Design the fixed axle of a pallet truck's load roller. The roller turns on two sealed ball bearings, 20 x 47 x 14, whose inner faces are 34 mm apart; a 2 mm support ring lies outside each. Two flat steel plates, 10 mm thick and 66 mm apart, hold the axle between them, and moving parts pass 1 mm outside the plates, so nothing may stand proud there. The roller carries 3.7 kN and takes knocks from floor joints. Fitters change rollers at customers' sites with hand tools. We need 800 axles a year.

The axle fills the 66 mm between the plates and is clamped by a countersunk M10 screw at each end, flush with the plate. Both ends are tapped 14 deep.

Each end passes 1.85 kN to its plate. An M10 screw clamps with some 20 kN, so friction at 0.15 holds 3 kN and the screw's shank stays out of shear.

The middle is 26 in diameter and 34 long. Its shoulders set the bearings' distance and touch only their inner rings. The seats are 20 and run out to the ends, so bearing and support ring go on from either side, and the plates keep the whole stack in place.

Load enters 9 mm from the plate: 1,850 N x 9 mm = 17 N m, or 23 MPa in the tapped 20 mm end. C45 carries that easily and gives a firm thread. The axle is turned from bar and blackened, which leaves the seats to size.

CAD program (build123d, mm):

```python
"""Roller axle."""

import math
from functools import cache
from build123d import *

BOGIE_Y = 33
PITCH = {3: 0.5, 4: 0.7, 5: 0.8, 6: 1, 8: 1.25, 10: 1.5, 12: 1.75}


def tan(angle):
    return math.tan(math.radians(angle))


def path(points, close=True):
    """Edges through corners (x, y) or (x, y, edge): a positive edge is a radius, a negative one a chamfer."""
    spots, corners, edges = [Vector(p[0], p[1]) for p in points], [], []
    for k, p in enumerate(spots):
        size = points[k][2] if len(points[k]) > 2 else 0
        if not size:
            corners.append((p, p))
            continue
        u, v = (spots[k - 1] - p).normalized(), (spots[(k + 1) % len(spots)] - p).normalized()
        half = math.acos(u.dot(v)) / 2
        if size < 0:
            corners.append((p - u * size, p - v * size))
        else:
            corners.append((p + u * (size / math.tan(half)), p + (u + v).normalized() * (size / math.sin(half) - size), p + v * (size / math.tan(half))))
    for k, corner in enumerate(corners):
        if len(corner) == 3:
            edges.append(Edge.make_three_point_arc(*corner))
        elif (corner[0] - corner[1]).length > 1e-6:
            edges.append(Edge.make_line(*corner))
        end = corners[(k + 1) % len(corners)][0]
        if (close or k < len(corners) - 1) and (end - corner[-1]).length > 1e-6:
            edges.append(Edge.make_line(corner[-1], end))
    return edges


def face_of(edges):
    face = Face(Wire(edges))
    return face if face.normal_at().Z > 0 else -face


def outline(points):
    return face_of(path(points))


def section(profile):
    """The half section of a turned piece from its corners (diameter, z, edge)."""
    return Plane.XZ * outline([(p[0] / 2, *p[1:]) for p in profile])


def point_of(d):
    return d / 2 * tan(31)


def tap_profile(d, depth, pitch=None):
    """A blind tapped hole from its mouth at z = 0: the thread at its major diameter, then two pitches of core hole."""
    pitch = pitch or PITCH[d]
    core = math.ceil(round((d - pitch) * 10, 3)) / 10
    return [(d, 0), (d, depth), (core, depth), (core, depth + 2 * pitch), (0, depth + 2 * pitch + point_of(core))]


def turned(profile):
    with BuildPart() as p:
        revolve(section(profile), Axis.Z)
    return p.part


ROLLER_AXLE = [*[(d, z - BOGIE_Y) for d, z in tap_profile(10, 14)[::-1]], (20, -BOGIE_Y, -0.6), (20, -17), (26, -17, -0.4), (26, 17, -0.4), (20, 17), (20, BOGIE_Y, -0.6),
               *[(d, BOGIE_Y - z) for d, z in tap_profile(10, 14)]]


@cache
def make_roller_axle():
    return turned(ROLLER_AXLE)


result = make_roller_axle()
```
